This wheel turns one propeller of a toy quadcopter at up to 6,050 rpm. Its datum is the top of a 5 mm bush flange, on which it rests. A steel shaft with a knurled 1.85 mm end stands 6 mm above that. A nylon pinion with 9 teeth, module 0.3, 20 degrees and profile shift +0.3 turns 10.35 mm away, from 1.1 to 4.3 mm up. A roof at 5.5 mm has a 6.4 mm hole, and above it the propeller's underside sits at 9.5 mm. The propeller has a socket 3.5 mm deep, 4.5 mm across with flats 3.5 mm apart and a 0.3 mm chamfer round its mouth, and a 1.4 mm screw from above. A blocked rotor puts 8 mN m through the part, and full thrust pulls it up with 0.48 N. It runs without grease, and 400,000 are needed a year.

The propeller sits above a roof while the teeth lie below it, so I make wheel and drive stem in one piece. No joint between them can slip. Acetal slides well on nylon without grease and moulds accurately.

Sixty teeth fit the centre distance. They have a shift of -0.3 to suit the pinion and are thinned by 0.08 mm for backlash. At 8 mN m a tooth carries 8 / 9 = 0.9 N. The rim is 1.8 mm wide, and behind it the web is 1 mm thick with six 3 mm holes, to save weight.

The stem passes the roof with 0.9 mm round it and ends in two flats 3.4 mm apart. Their corners, 2.9 mm apart, take 8 / 2.9 = 2.8 N each, so the screw carries lift only. The stem's end seats the propeller: it stands 3.5 mm above the shoulder below the flats, so it meets the socket's floor, and the screw clamps the two together. The shoulder hardly helps, as the chamfered socket leaves only 0.15 mm of its width in touch.

A 1.77 mm bore grips the knurl over about 5 mm. Three gates feed the web's underside and leave the stem's end clean.

The model, in FreeCAD:

```python
"""Main gear."""

import math
import FreeCAD as App
import Part
from FreeCAD import Vector

WALL = 1.0
DRAFT = 1  # degrees, on bosses and ribs
LEAD_IN = 0.3  # chamfer on pilots, spigots and their seats
PILOT = 1.1
MODULE = 0.3
GEAR_TEETH = 60
SHIFT = 0.3
BACKLASH = 0.08
DEDENDUM = 1.35  # in modules; with the backlash, the teeth run free at centres 0.1 too close
KNURL_D = 1.85
KNURL_L = 5.5
BUSH_T = 0.5
TUBE_Z = (36.5, 45)  # ends of the tube that holds the shaft's bushes, as heights in the whole product
GEAR_Z = TUBE_Z[1] + BUSH_T
TEETH_Z, GEAR_W, STEM_D, STEM_FLATS = 47.2, 1.8, 4.6, 3.4
HUB_Z = 55
HUB_FLOOR = 3.5


def post(d, z0, z1, draft=DRAFT):
    """A round boss or core pin, d across at z1, that grows toward z0 by its draft."""
    height, base, axis = abs(z1 - z0), Vector(0, 0, z0), Vector(0, 0, z1 - z0)
    if draft:
        return Part.makeCone(d / 2 + height * math.tan(math.radians(draft)), d / 2, height, base, axis)
    return Part.makeCylinder(d / 2, height, base, axis)


def pad(x0, x1, y0, y1, z0, z1, draft=DRAFT):
    """A rib or pocket of that plan at z1, that grows toward z0 by its draft."""
    grow = abs(z1 - z0) * math.tan(math.radians(draft))
    plans = []
    for z, g in ((z0, grow), (z1, 0)):
        corners = [(x0 - g, y0 - g), (x1 + g, y0 - g), (x1 + g, y1 + g), (x0 - g, y1 + g), (x0 - g, y0 - g)]
        plans.append(Part.makePolygon([Vector(x, y, z) for x, y in corners]))
    return Part.makeLoft(plans, True, True)


def teeth(count, shift, thinner=0):
    """Involute teeth of 20 degrees; the first lies on +x."""
    angle, pitch = math.radians(20), MODULE * count / 2
    base, tip, root = pitch * math.cos(angle), pitch + MODULE * (1 + shift), pitch - MODULE * (DEDENDUM - shift)
    involute = lambda a: math.tan(a) - a
    half = (MODULE * (math.pi / 2 + 2 * shift * math.tan(angle)) - thinner) / (2 * pitch) + involute(angle)
    foot, edges = max(base, root), []
    flank = [(r, half - involute(math.acos(base / r))) for r in (foot, (foot + tip) / 2, tip)]
    for k in range(count):
        at = lambda r, a, k=k: Vector(r * math.cos(a + 2 * math.pi * k / count), r * math.sin(a + 2 * math.pi * k / count), 0)
        up, down = [at(r, -a) for r, a in flank], [at(r, a) for r, a in flank[::-1]]
        edges += [Part.Arc(*up).toShape(), Part.LineSegment(up[-1], down[0]).toShape(), Part.Arc(*down).toShape()]
        gap = [down[-1]]
        if root < base:
            gap += [at(root, flank[0][1]), at(root, -flank[0][1], k + 1)]
        gap.append(at(foot, -flank[0][1], k + 1))
        edges += [Part.LineSegment(a, b).toShape() for a, b in zip(gap, gap[1:])]
    return Part.Face(Part.Wire(edges))


def make_main_gear():
    """The wheel, and the stem whose two flats drive the propeller."""
    rim_z, flats, top = TEETH_Z - GEAR_Z, HUB_Z - GEAR_Z, HUB_Z + HUB_FLOOR - GEAR_Z
    origin, axis = Vector(0, 0, 0), Vector(0, 0, 1)

    profile = teeth(GEAR_TEETH, -SHIFT, BACKLASH).rotated(origin, axis, 180 / GEAR_TEETH)
    gear = profile.translated(Vector(0, 0, rim_z)).extrude(Vector(0, 0, GEAR_W))
    gear = gear.cut(post(15.2, rim_z + GEAR_W + 1, rim_z + WALL, 3))
    hole = post(3, 0, rim_z + GEAR_W, 0).translated(Vector(5, 0, 0))
    gear = gear.cut([hole.rotated(origin, axis, 60 * k) for k in range(6)])

    # a quarter turn puts the stem's seam under a flat, clear of the chamfered arcs
    stem = post(STEM_D - 0.2, rim_z, top, 0.6).rotated(origin, axis, 90)
    gear = gear.fuse([stem, post(STEM_D - 0.2, rim_z, 0)]).removeSplitter()
    gear = gear.cut([pad(-3, 3, y, y + 2, top + 1, flats, 0.6) for y in (STEM_FLATS / 2, -STEM_FLATS / 2 - 2)])
    gear = gear.makeChamfer(LEAD_IN, [e for e in gear.Edges if e.CenterOfMass.z > top - 0.001])

    return gear.cut([post(KNURL_D - 0.08, -1, KNURL_L + 0.5, 0), post(KNURL_D - 0.1, 0, 0.6, 25), post(PILOT, top + 1, top - 4.5, 0)])


result = make_main_gear()
Part.show(result)
```
